This is the outer body of a rigid 10 A, 125 V adapter between a C13 outlet and a 5-15P plug, 100,000 a year. It encloses a finished hollow core that holds all live parts and bears 20 MPa from outside.

Depths run from the socket face, heights from the slots' middle.
- Core: depth 2 to 31 mm, 23.4 wide in front, 27.4 behind; top at +6.2 rising to +8.4. A stem, radius 4.7 growing to 6.65, is centred at −13.1. Its rear pad ends at 33, as the plug recess's floor.
- Socket: slots 12.7 apart, neutral (left) 8.7 × 2.3, line 7.0 × 2.3; 5.3 D-hole at −11.9.
- Plug recess: 24.25 × 16.3, 17 deep, centred at +1, upper corners cut 4.5; wall about 2.

A three-pin plug held upside down must be refused. Hands pull with up to 67 N. Room: 55 × 35 × 42 mm.

The body has to close round a core that can't be opened again, so I mould it in place, in plasticised PVC that must fill below 20 MPa. That leaves no seam or screw.

Two mould halves part along the sides, which have 1° of draft, and two end slides form the faces. Two props hold the core from below and leave 8 × 2 mm slots.

PVC covers the core's front by 2 mm and its sides by 1.1 to 1.3 mm. The shroud's wall is 2.0 mm at the rim and thickens to 2.3 at the floor, with 0.5° of draft.

Lead-ins 0.8 mm deep guide the plug. A guard tab rises to +16 mm; an inverted earth prong reaches about +14.3, so it strikes the tab. Four flutes, 0.4 mm deep, cross the arched top. Overall the body is 50 × 30 × 36.9 mm.

CAD program (build123d, mm):

```python
"""Body."""

from functools import cache
from math import cos, radians, sin, tan
from build123d import *

slot_pitch, slot_w, neutral_h, line_h = 12.7, 2.3, 8.7, 7.0
earth_z, earth_hole = -11.9, 5.3
mouth_w, mouth_h, line_mouth_h, lead_in, line_step = 4.1, 10, 9.2, 0.8, 0.3
mark_d, mark_z, mark_depth = 2.2, -17.1, 0.25
c14_z, recess_w, recess_h, recess_depth, recess_key = 1, 24.25, 16.3, 17, 4.5
shroud_wall, rim_chamfer = 2, 0.4
front_section = (13, -6.8, 7, 8.4, 1, 0.9, 78, 5.9)
rear_section = (15, -9.8, 10.6, 12.3, 1.5, 3.6, 88, 7.8)
lobe_z, lobe_flank = -13.1, 10
tab_w, tab_top, tab_rise, tab_taper = 9.4, 16, 4, 2.5
head_l, land_y, floor_y, tab_t = 4, 29, 33, 3.4
face_r, heel_r = 0.6, 1
flute_ys, flute_r, flute_depth = (9, 14, 19, 24), 1.5, 0.4
prop_l, prop_w, prop_x, prop_y = 8, 2, 9.4, 12  # slots under the wings, left by the pins that prop the core in the mould
draft, side_draft = 0.5, 1
core_front, core_rear = (11.7, 6.2, -6.4, 4.7), (13.7, 8.4, -7.8, 6.65)  # half width, top, underside, lobe radius
core_corner_r, core_r, root_r = 2.2, 0.8, 0.3
face_wall = 2
housing_end, seam_land, carrier_t = 29, 1.5, 2
pad_w, pad_h, pad_r, pad_z = 21.5, 12.4, 3, 0.2
length = floor_y + recess_depth
slope = tan(radians(draft))
slot_xs = (-slot_pitch / 2, slot_pitch / 2)
blade_slots = tuple(zip(slot_xs, (neutral_h, line_h)))


def across(y):
    """The plane across the adapter at depth y; its normal points to the socket face."""
    return Plane.XZ.offset(-y)


def section_at(y):
    """The grip swells from the head to the shroud; its sides and its lobe run straight from land_y on."""
    ends = [land_y, *[floor_y] * (len(rear_section) - 2), land_y]
    return [a + (b - a) * min(1, (y - head_l) / (end - head_l)) for a, b, end in zip(front_section, rear_section, ends)]


def body_outline(half, under, corner, crown, upper_r, lower_r, cove_end, lobe_r):
    """Arched top, sides drafted from the parting line, two coves and the earth lobe."""
    lean, flank = tan(radians(side_draft)), radians(lobe_flank)
    top, wing = (half - lean * (corner - c14_z), corner), (half - lean * (c14_z - under), under)
    lobe = (lobe_r * cos(flank), lobe_z - lobe_r * sin(flank))
    with BuildSketch() as outline:
        with BuildLine():
            Spline(lobe, wing, tangents=[(sin(flank), cos(flank)), (sin(radians(cove_end)), cos(radians(cove_end)))], tangent_scalars=(1.2, 1.2))
            Polyline(wing, (half, c14_z), top)
            mirror(about=Plane.YZ)
            ThreePointArc(top, (0, crown), (-top[0], corner))
            ThreePointArc(lobe, (0, lobe_z - lobe_r), (-lobe[0], lobe[1]))
        make_face()
        for z, radius in ((corner, upper_r), (under, lower_r)):
            fillet(outline.vertices().filter_by_position(Axis.Y, z - 0.01, z + 0.01), radius)
    return outline.sketch


def earth_opening(size):
    with BuildSketch() as opening:
        with Locations((0, earth_z)):
            Circle(size / 2)
            Rectangle(size, size / 2, align=(Align.CENTER, Align.MAX))
    return opening.sketch


def c14_outline(grow):
    """The C14 recess with its two keyed corners, larger by grow all round."""
    w, h = recess_w / 2 + grow, recess_h / 2 + grow
    with BuildSketch() as outline:
        with Locations((0, c14_z)):
            Rectangle(2 * w, 2 * h)
        chamfer(outline.vertices().group_by(Axis.Y)[-1], recess_key + grow * (2 - 2 ** 0.5))
        fillet(outline.vertices(), 1 + grow)
    return outline.sketch


def core_outline(half, top, under, lobe):
    """Housing and carrier: a block for line and neutral, and a stem that follows the earth lobe."""
    flank = radians(lobe_flank)
    foot = (lobe * cos(flank), lobe_z - lobe * sin(flank))
    with BuildSketch() as outline:
        with BuildLine():
            Polyline(foot, (foot[0] + (under - foot[1]) * tan(flank), under), (half, under), (half, top))
            mirror(about=Plane.YZ)
            Line((half, top), (-half, top))
            ThreePointArc(foot, (0, lobe_z - lobe), (-foot[0], foot[1]))
        make_face()
        fillet([v for v in outline.vertices() if v.Y > lobe_z], core_corner_r)
    return outline.sketch


@cache
def housing_block():
    with BuildPart() as block:
        for y, sizes in ((face_wall, core_front), (housing_end - seam_land, core_rear), (housing_end, core_rear)):
            with BuildSketch(across(y)):
                add(core_outline(*sizes))
        loft(ruled=True)
        fillet(block.faces().sort_by(Axis.Y)[0].edges(), core_r)
    return block.part


@cache
def carrier_plate():
    """Its pad is the floor of the C14 recess: it seats the core on the mould, and keeps the melt from the pins' slots."""
    with BuildPart() as plate:
        with BuildSketch(across(housing_end)):
            add(core_outline(*core_rear))
        extrude(amount=-carrier_t, taper=side_draft)
        fillet(plate.faces().sort_by(Axis.Y)[-1].edges(), core_r)
        with BuildSketch(across(housing_end + carrier_t)), Locations((0, pad_z)):
            RectangleRounded(pad_w, pad_h, pad_r)
        extrude(amount=housing_end + carrier_t - floor_y, taper=side_draft)
    return plate.part


@cache
def body_blank(shrinkage=0):
    """The outside of the body, with the openings of both faces. In the mould the shroud is larger all round by its shrinkage."""
    tab_z, tab_foot = tab_top - tab_rise, tab_w / 2 + (tab_top - tab_rise) * tan(radians(tab_taper))
    with BuildPart() as grip:
        for y in (head_l, land_y, floor_y):
            with BuildSketch(across(y)):
                add(body_outline(*section_at(y)))
        loft(ruled=True)
        fillet(grip.faces().sort_by(Axis.Y)[-1].edges(), heel_r)
        for y in flute_ys:
            half, _, corner, crown, *_ = section_at(y)
            arch_r = (half ** 2 + (crown - corner) ** 2) / (2 * (crown - corner))
            with Locations(across(y) * Pos(0, crown - arch_r) * Rot(Z=-90)):
                Torus(arch_r + flute_r - flute_depth, flute_r, mode=Mode.SUBTRACT)
    with BuildPart() as body:
        with BuildSketch(across(0)):
            add(body_outline(*front_section))
        extrude(amount=-head_l)
        with BuildSketch(across(0)):  # guard tab: stops the earth prong of a plug that is upside down
            with BuildLine():
                Polyline((-tab_w / 2, tab_z), (-tab_foot, 0), (tab_foot, 0), (tab_w / 2, tab_z))
                EllipticalCenterArc((0, tab_z), tab_w / 2, tab_rise, arc_size=180)
            make_face()
        extrude(amount=-head_l)
        fillet(body.faces().sort_by(Axis.Y)[0].edges(), face_r)
        with BuildSketch(Plane.YZ):  # its drafted back
            Polygon((head_l, front_section[3]), (head_l, tab_top), (tab_t, tab_top), align=None)
        extrude(amount=tab_w, both=True, mode=Mode.SUBTRACT)
        add(grip.part)
        with BuildSketch(across(floor_y - heel_r)):  # C14 shroud
            add(c14_outline(shroud_wall + slope * (2 * recess_depth + heel_r) + shrinkage))
        extrude(amount=-recess_depth - heel_r, taper=draft)
        with BuildSketch(across(length)):
            add(c14_outline(slope * recess_depth + shrinkage))
        extrude(amount=recess_depth, taper=draft, mode=Mode.SUBTRACT)
        fillet(body.faces(Select.LAST).filter_by(Axis.Y).sort_by(Axis.Y)[0].edges(), root_r)
        chamfer(body.faces().sort_by(Axis.Y)[-1].edges(), rim_chamfer)

        for (x, h), step, mouth in zip(blade_slots, (0, line_step), (mouth_h, line_mouth_h)):  # NEMA 5-15R openings
            for y, size in ((step, (mouth_w, mouth)), (step + lead_in, (slot_w, h))):
                with BuildSketch(across(y)), Locations((x, 0)):
                    Rectangle(*size)
            loft(mode=Mode.SUBTRACT)
            with BuildSketch(across(face_wall)), Locations((x, 0)):
                Rectangle(slot_w, h)
            extrude(amount=face_wall, mode=Mode.SUBTRACT)
        with BuildSketch(across(line_step)), Locations((slot_pitch / 2, 0)):
            Rectangle(mouth_w, mouth_h)
        extrude(amount=line_step, mode=Mode.SUBTRACT)
        with BuildSketch(across(0)):
            add(earth_opening(earth_hole + 2 * lead_in))
        extrude(amount=-lead_in, taper=45, mode=Mode.SUBTRACT)
        with BuildSketch(across(face_wall)):
            add(earth_opening(earth_hole))
        extrude(amount=face_wall, mode=Mode.SUBTRACT)
        with BuildSketch(across(0)), Locations((0, mark_z)):  # round field of the earth mark
            Circle(mark_d / 2)
        extrude(amount=-mark_depth, taper=30, mode=Mode.SUBTRACT)
        with BuildSketch(Plane.XY.offset(core_front[2] + 1)), Locations((-prop_x, prop_y), (prop_x, prop_y)):
            SlotOverall(prop_l, prop_w, rotation=90)
        extrude(amount=lobe_z, taper=-side_draft, mode=Mode.SUBTRACT)
    return body.part


@cache
def make_body():
    with BuildPart() as body:
        add(body_blank())
        add([housing_block(), carrier_plate()], mode=Mode.SUBTRACT)
    return body.part


result = make_body()
```
